Between the two side walls of a small tracked robot, something must carry the battery and hold the walls square. Datum: x from the middle, y along the robot from the nearer wall screw, z from the ground.

- Wall inner faces at x ±60; each wall offers M3 clearance holes at y 0 and 16, z 67.5.
- Battery pack up to 75 (x) × 30 (y) × 40 mm high, 0.3 kg, held by a strap up to 12 mm wide and changed often.
- Shocks of up to 3 g.
- A motor 33 mm in diameter lies across the robot, with its axis at y 40, z 67.
- Nothing may hang below z 50.
- Dry indoor use. One per robot, 1,000 a year.

A tray with an upturned ear at each end both carries the pack and ties the walls, so I make it as one piece of 2 mm 5052-H32, laser-cut and bent twice. The underside is at z 57.

The web is 37 mm long, from y -12 to 25. Its back edge stops just short of the motor's curve, which leaves about 35 mm for the 30 mm pack. At 3 g the battery presses with 9 N. Over the 120 mm span that is 270 N mm, or about 12 MPa at the notched middle, so strength is no concern.

The ears are 24 mm wide and rise to z 72. Their screw holes start 4.8 mm above the bend, far enough to be cut in the flat. The web is cut back 1.5 mm beside each ear to free the bend. Two slots, 14 mm long at x ±49.5, take the strap outside the pack. Four round holes give other fixing points.

CAD program (CadQuery, mm):

```python
"""Floor plate."""

import math

import cadquery as cq

SHEET = 2
BEND_R = 2
BEND_OUT = BEND_R + SHEET
M3_CLEAR = 3.4
M4_CLEAR = 4.5
INNER_X = 60
FLOOR_Z = 57  # underside
FLOOR_Y = (-12, 25)
FLOOR_EAR_Y, FLOOR_EAR_TOP = (-4, 20), 72
FLOOR_SCREW_Y, FLOOR_SCREW_Z = (0, 16), 67.5
FLOOR_NOTCH = (21, 17, 4)  # half width at the mouth and at the root, depth
FLOOR_HOLES = [(18.5, M3_CLEAR), (31, M4_CLEAR)]  # x, diameter
FLOOR_HOLE_Y, FLOOR_SLOT_X, FLOOR_SLOT_LENGTH = 7, 49.5, 14
EAR_R, EAR_SETBACK = 3, 1.5


def both_halves(half):
    return [*half, *((-u, v) for u, v in reversed(half))]


def both_sides(*places):
    return [(side * u, v) for u, v in places for side in (-1, 1)]


def floor_web():
    (front, back), (mouth, root, depth), edge = FLOOR_Y, FLOOR_NOTCH, INNER_X - BEND_OUT
    ear_front, ear_back = FLOOR_EAR_Y
    neck = edge - EAR_SETBACK
    corners = both_halves([(root, front + depth), (mouth, front), (neck, front), (neck, ear_front), (edge, ear_front),
                           (edge, ear_back), (neck, ear_back), (neck, back)])

    def at_setback(e):
        c = e.Center()
        return abs(abs(c.x) - neck) < 0.1 and min(abs(c.y - ear_front), abs(c.y - ear_back)) < 0.1

    def at_front_or_back(e):
        y = e.Center().y
        return y < ear_front - 1.5 or y > ear_back + 1.5

    web = (
        cq.Workplane("XY", origin=(0, 0, FLOOR_Z))
        .polyline(corners).close()
        .extrude(SHEET)
        .edges("|Z").filter(at_front_or_back).fillet(2)
        .edges("|Z").filter(at_setback).fillet(1)
    )
    cutters = cq.Workplane("XY", origin=(0, 0, FLOOR_Z))
    for x, diameter in FLOOR_HOLES:
        web = web.cut(cutters.pushPoints(both_sides((x, FLOOR_HOLE_Y))).circle(diameter / 2).extrude(SHEET))
    return web.cut(
        cutters.pushPoints(both_sides((FLOOR_SLOT_X, FLOOR_HOLE_Y)))
        .slot2D(FLOOR_SLOT_LENGTH, M3_CLEAR, 90)
        .extrude(SHEET)
    )


def floor_ear():
    """A flange with its bend, from the edge of the floor to its rounded top."""
    x, z = INNER_X - BEND_OUT, FLOOR_Z + BEND_OUT  # centre of the bend
    s = math.sqrt(0.5)
    ear = (
        cq.Workplane("XZ", origin=(0, FLOOR_EAR_Y[1], 0))
        .moveTo(x, z - BEND_OUT)
        .threePointArc((x + BEND_OUT * s, z - BEND_OUT * s), (x + BEND_OUT, z))
        .lineTo(x + BEND_OUT, FLOOR_EAR_TOP)
        .lineTo(x + BEND_R, FLOOR_EAR_TOP)
        .lineTo(x + BEND_R, z)
        .threePointArc((x + BEND_R * s, z - BEND_R * s), (x, z - BEND_R))
        .close()
        .extrude(FLOOR_EAR_Y[1] - FLOOR_EAR_Y[0])
        .edges("|X and >Z").fillet(EAR_R)
    )
    screws = (
        cq.Workplane("YZ", origin=(INNER_X, 0, 0))
        .pushPoints([(y, FLOOR_SCREW_Z) for y in FLOOR_SCREW_Y])
        .circle(M3_CLEAR / 2)
        .extrude(-SHEET)
    )
    return ear.cut(screws)


ear = floor_ear()

result = floor_web().union(ear).union(ear.mirror("YZ"))
```
